This panel closes the right side of a field robot's lower body against rain and soil, and two posts of the upper box stand on its top edge with up to 30 N each. The datum is its outer face, midway between the axles at axle height. Bearing bosses of 40 mm come through 160 mm ahead and behind and may each be slid 3 mm either way; on the front axle, a hex key must reach screws 36.2 mm above and 43.8 mm below. A foam ring of 56 mm round each boss seals against the panel's inner face, and rubber plugs for 10 mm holes close the key's way in. The body runs from 298 mm ahead to 280 mm behind and from -56.2 to +121 mm in height. M5 corner screws sit 20 mm inboard at both ends, at +36.2 and -43.8 mm, and in front also at +109.8 mm. On top come M4 tray screws, 170 mm ahead and behind and 20 mm inboard, and an 8.5 mm locating head, 212.8 mm ahead and 11.2 mm inboard. The posts are 20 mm square and centred 11.2 mm inboard, one over that head and one 238.8 mm behind. End panels begin 34 mm inboard, the floor 15 mm. Sealant fills the seams to the end panels once all are fitted. One is made a year.

One panel a year rules out any tool, so it is laser cut from 1.2 mm 5052-H32 and folded on a press brake. This alloy takes the tight 1.2 mm inside radius.

Four inward flanges stiffen the sheet, and three of them carry its fixings. Those at the ends and on top are 33 mm wide and stop 1 mm short of the end panels. The belly flange is 14 mm, so the floor can drop out past it with 1 mm to spare. The posts stand close to the fold, so their load goes almost straight down into the wall. The folds alone would let rain in at the two top corners, where they leave a slit 1.7 mm wide and 33 mm long between the end flange and the top one. They would let soil in at the two lower corners, where a slit as wide runs 14 mm along the belly flange. All four slits are therefore filled with polyurethane sealant, flush with the sheet inside and out, which cures before the panel is fitted.

The axle openings are slots of 46 x 42 mm: 3 mm of travel each way for the 40 mm boss, and 1 mm of air above and below. Two 10 mm holes at the front axle admit the hex key. The top flange has 5.4 mm holes for clinch nuts and a 9.5 mm hole for the locating head.

CAD program (build123d, mm):

```python
"""Right panel."""

from build123d import *

X, Y, Z = Vector(1, 0, 0), Vector(0, 1, 0), Vector(0, 0, 1)
SIDES = (1, -1)  # left, right
SHEET = 1.2
CHEEK_T = 3
CLEAR = {3: 3.4, 4: 4.5, 5: 5.5, 6: 6.6}  # ISO 273 medium
BAR = 20
HALF = BAR / 2
TYRE_D = 260
AXLE_Z = TYRE_D / 2
WHEELBASE = 320
SIDE, FRONT, REAR, BELLY, DECK = 140, -298, 280, 75, 251
RAIL_X, RAIL_PITCH = 120, 80
LOWER_Z = BELLY + SHEET + HALF
UPPER_Z = LOWER_Z + RAIL_PITCH
TOP_Z = DECK - SHEET - HALF
MID_Y = (FRONT + REAR) / 2
SIDE_FLANGE = 33
BELLY_FLANGE = 14
BOSS_D = 40
BLOCK_SCREWS = (UPPER_Z - AXLE_Z, LOWER_Z - AXLE_Z)
CHAIN_TAKE_UP = 3
KEY_HOLE = 10
BOX_FRONT = -224
BOX_REAR = 250
BOX_X = SIDE - SHEET - HALF
BOX_POSTS_Y = (BOX_FRONT + SHEET + HALF, BOX_REAR - SHEET - HALF)
PEG_HOLE = 9.5
TRAY_SCREW_Y = 170
CLINCH_HOLE = 5.4


def seat(point, way, along=None):
    """A place at point whose z points along way."""
    return Location(Plane(origin=point, z_dir=way, x_dir=along))


def pierce(d, points, way=Z):
    """Holes through a sheet at these points."""
    with Locations(*[seat(p, way) for p in points]):
        Cylinder(d / 2, 2 * CHEEK_T + 1, mode=Mode.SUBTRACT)


def block(x0, x1, y0, y1, z0, z1, mode=Mode.ADD):
    with Locations(((x0 + x1) / 2, (y0 + y1) / 2, (z0 + z1) / 2)):
        Box(abs(x1 - x0), abs(y1 - y0), abs(z1 - z0), mode=mode)


def edge(point, out, up):
    """A sheet's edge: x points off the edge, and the sheet lies from z = 0 to its thickness."""
    return Plane(origin=point, x_dir=out, z_dir=up)


def bend_axis(root, thick, angle, radius):
    return Axis(root.from_local_coords((0, 0, thick + radius if angle > 0 else -radius)), root.y_dir * (-1 if angle > 0 else 1))


def leaf_plane(root, thick, angle, radius=None):
    """Where the flat begins again beyond a bend."""
    axis, turn = bend_axis(root, thick, angle, radius or thick), abs(angle)
    return Plane(root.origin.rotate(Axis((0, 0, 0), axis.direction), turn) + axis.position - axis.position.rotate(Axis((0, 0, 0), axis.direction), turn),
                 *(way.rotate(Axis((0, 0, 0), axis.direction), turn) for way in (root.x_dir, root.z_dir)))


def flange(root, width, leaf, angle=90, thick=SHEET, radius=None):
    """A bend on that edge and the leaf beyond it: a length, or the corners of its outline. Gives the leaf's plane."""
    with BuildSketch(Plane(root.origin + root.z_dir * thick / 2, root.y_dir, root.x_dir)) as section:
        Rectangle(width, thick)
    revolve(section.sketch, bend_axis(root, thick, angle, radius or thick), abs(angle))
    plane = leaf_plane(root, thick, angle, radius)
    corners = leaf if isinstance(leaf, list) else [(leaf, -width / 2), (leaf, width / 2)]
    with BuildSketch(plane) as outline:
        Polygon((0, -width / 2), *corners, (0, width / 2), align=None)
    extrude(outline.sketch, thick, dir=plane.z_dir)
    return plane


hand = -1

bend = 2 * SHEET  # the slits that the bends leave at the four corners are filled with sealant
y0, y1, z0, z1 = FRONT + bend, REAR - bend, BELLY - SHEET + bend - AXLE_Z, DECK - bend - AXLE_Z
inset = RAIL_X - SIDE
with BuildPart() as panel:
    block(-SHEET, 0, y0, y1, z0, z1)
    flange(edge((0, y0, (z0 + z1) / 2), -Y, -X), z1 - z0, SIDE_FLANGE - bend)
    flange(edge((0, y1, (z0 + z1) / 2), Y, -X), z1 - z0, SIDE_FLANGE - bend)
    flange(edge((0, MID_Y, z1), Z, -X), y1 - y0, SIDE_FLANGE - bend)
    flange(edge((0, MID_Y, z0), -Z, -X), y1 - y0, BELLY_FLANGE - bend)
    pierce(CLEAR[5], [(inset, y, z - AXLE_Z) for y in (FRONT, REAR) for z in (LOWER_Z, UPPER_Z)] + [(inset, FRONT, TOP_Z - AXLE_Z)], Y)
    pierce(CLINCH_HOLE, [(inset, s * TRAY_SCREW_Y, DECK - AXLE_Z) for s in SIDES])
    pierce(PEG_HOLE, [(BOX_X - SIDE, BOX_POSTS_Y[0], DECK - AXLE_Z)])
    with BuildSketch(Plane.YZ):
        with GridLocations(WHEELBASE, 0, 2, 1):
            SlotOverall(BOSS_D + 2 * CHAIN_TAKE_UP, BOSS_D + 2)  # room to tension the chain
        with Locations(*[(hand * WHEELBASE / 2, z) for z in BLOCK_SCREWS]):
            Circle(KEY_HOLE / 2)  # for the hex key to the front axle's screws
    extrude(amount=-SHEET, mode=Mode.SUBTRACT)
    if hand < 0:
        mirror(about=Plane.YZ, mode=Mode.REPLACE)

result = panel.part
```
